- One of four rods that clamp two end caps onto an air cylinder's barrel.
- Datum: the inner face of the front nut. The rear nut's inner face lies 193 mm further on.
- Each nut is 28 mm long and tapped M8. Its outer 16 mm must stay free for a mounting screw.
- The rod passes through cast holes that narrow to 8.8 mm, and past a barrel 53 mm across whose axis is 32.9 mm away.
- Tension: 2.5 kN as assembled, up to 3.9 kN at 70 °C and 12 bar.
- It lies exposed to factory air.
- 80,000 a year.

With 12 mm available in each nut, the rod may be 217 mm long at most. I make it 215, which puts 11 mm in each nut and leaves 17 mm for the mounting screw.

M8 has a stress area of 36.6 mm², so 3.9 kN gives 107 MPa, about half the yield of annealed 304. The steel is stainless because the rod lies bare between the caps and a coating would be scratched at assembly.

Drawn 8 mm bar already has the right diameter, so the piece is only cut, chamfered 0.8 mm at both ends and threaded. Each thread is M8 and 12 mm long, no more: the two nuts share 22 mm of rod, and this stops either from taking over 12 mm and leaving its mounting screw less than 16. Both ends are alike, so it can't be fitted the wrong way round.

The model, in CadQuery:

```python
"""Tie rod. Its front end lies on z = 0, and +Z points to the rear; the front nut's inner face, the brief's datum, is at z = 11."""

import cadquery as cq

BODY_L = 249  # between the mounting faces
TIE_D = 8
TIE_CHAMFER = 0.8
MOUNT_DEPTH = 17  # free for the mounting screws; ISO 15552 BG is 16 at least
TIE_L = BODY_L - 2 * MOUNT_DEPTH

result = (
    cq.Workplane("XY")
    .circle(TIE_D / 2)
    .extrude(TIE_L)
    .edges("%CIRCLE")
    .chamfer(TIE_CHAMFER)
)
```
